Two of these tie a mower's front beam to its drive housing; both are aluminium. One also holds the foot of the lift actuator. Take y rearward from the drive axle and z from the ground.

The beam's rear face is at y -402, z 113 to 153. The housing's front wall is at y -140, z 105 to 192. A 25 mm square tube crosses at y -198.5, z 127.5. A bearing tower bolts on with two M6 screws at y -382 and -330, z 133. The actuator's M8 foot pin sits at y -156, z 235. It pushes or pulls with 500 N, pointing forward and about 15° up, in a line 22 mm beside the middle of the part. A 5 mm cable runs along at z 144. Blades rise to z 94 underneath. Expect wet grass and hosing. We build 300 a year.

Everything here lies in one plane, so a flat plate does the job: 4.76 mm 5052, laser-cut and welded at both ends. All holes come with the outline. Both rails are cut alike, including the actuator's hole, which saves a second part.

The lower edge comes down to z 107, 13 mm above the highest blade. A square hole of 25.2 mm lets the cross tube slide through before welding. Two 8.7 mm holes take clinch nuts for the tower, and two of 5 mm take cable clips.

The upright for the actuator governs the thickness. The sideways offset twists it with 483 N × 21.6 mm = 10.4 Nm. Just below the pin's seat it is about 28 mm wide, which gives 55 MPa in shear, roughly half of what the alloy bears. The upright widens downward to the weld, where the heat has softened the metal.

CAD program (CadQuery, mm):

```python
"""Rail, drawn flat: x and y here are the mower's y and z, and the thickness runs along z."""

import math
import cadquery as cq

SIDES = (-1, 1)
T3 = 3.04
T5 = 4.76
CLEAR = {3: 3.4, 4: 4.5, 5: 5.5, 6: 6.6, 8: 9}
CLINCH_HOLE = {4: 5.4, 5: 6.4, 6: 8.7}
SILL_Z = 156
STRIP_Y = -417
BEAM = (30, 40, 3)
BEAM_TOP = SILL_Z - T3
BEAM_Y, BEAM_BOTTOM = (STRIP_Y - BEAM[0] / 2, STRIP_Y + BEAM[0] / 2), BEAM_TOP - BEAM[1]
REAR_BEAM = (25, 2)
REAR_BEAM_AT = (-198.5, 127.5)
BEAM_PLAY = 0.2
REAR_BEAM_Y = [REAR_BEAM_AT[0] + s * REAR_BEAM[0] / 2 for s in SIDES]
RAIL_LOW = 107
BOX_Y = (-140, 58)
BOX_Z = (105, 192)
RAIL_CLIPS = ((-305, 144), (-245, 144))
CLIP_HOLE = 5
PIVOT_Y = -356
TOWER_BOLTS = 52
TOWER_BOLT_Z = 133
ACTUATOR_FOOT = (-156, 235)


def outline(corners):
    """A closed profile through corners (u, v) or (u, v, radius), the first of them sharp."""
    profile = cq.Workplane("XY").moveTo(*corners[0][:2])
    for before, corner, after in zip(corners, corners[1:], corners[2:] + corners[:1]):
        if len(corner) == 2:
            profile = profile.lineTo(*corner)
            continue
        a, b, c = (cq.Vector(*spot[:2]) for spot in (before, corner, after))
        u, v = (b - a).normalized(), (c - b).normalized()
        setback = corner[2] * math.tan(u.getAngle(v) / 2)
        start, end = b - u * setback, b + v * setback
        profile = profile.lineTo(start.x, start.y).tangentArcPoint((end.x, end.y), relative=False)
    return profile.close()


TOWER_SPOTS = [(PIVOT_Y + s * TOWER_BOLTS / 2, TOWER_BOLT_Z) for s in SIDES]
ON_BEAM = [(BEAM_Y[1], BEAM_TOP), (BEAM_Y[1], BEAM_BOTTOM)]
REACH = [*ON_BEAM, (REAR_BEAM_Y[0] - 12, RAIL_LOW, 60)]


def rail_holes():
    """For the nuts of a tower, and for the rear beam."""
    nuts = cq.Workplane("XY").pushPoints(TOWER_SPOTS).circle(CLINCH_HOLE[6] / 2).extrude(T5)
    side = REAR_BEAM[0] + BEAM_PLAY
    beam = cq.Workplane("XY").center(*REAR_BEAM_AT).rect(side, side).extrude(T5)
    return nuts, beam


y, z = ACTUATOR_FOOT
edge = [
    *REACH,
    (BOX_Y[0] - 24, RAIL_LOW, 10),
    (BOX_Y[0], BEAM_BOTTOM),
    (BOX_Y[0], BOX_Z[1]),
    (y + 11, BOX_Z[1] + 12, 8),
    (y + 11, z + 12, 10),
    (y - 12, z + 12, 10),
    (y - 36, BEAM_TOP, 14),
]
rail = outline(edge).extrude(T5)
for holes in rail_holes():
    rail = rail.cut(holes)
rail = rail.cut(cq.Workplane("XY").center(y, z).circle(CLEAR[8] / 2).extrude(T5))
rail = rail.cut(cq.Workplane("XY").pushPoints(RAIL_CLIPS).circle(CLIP_HOLE / 2).extrude(T5))

result = rail
```
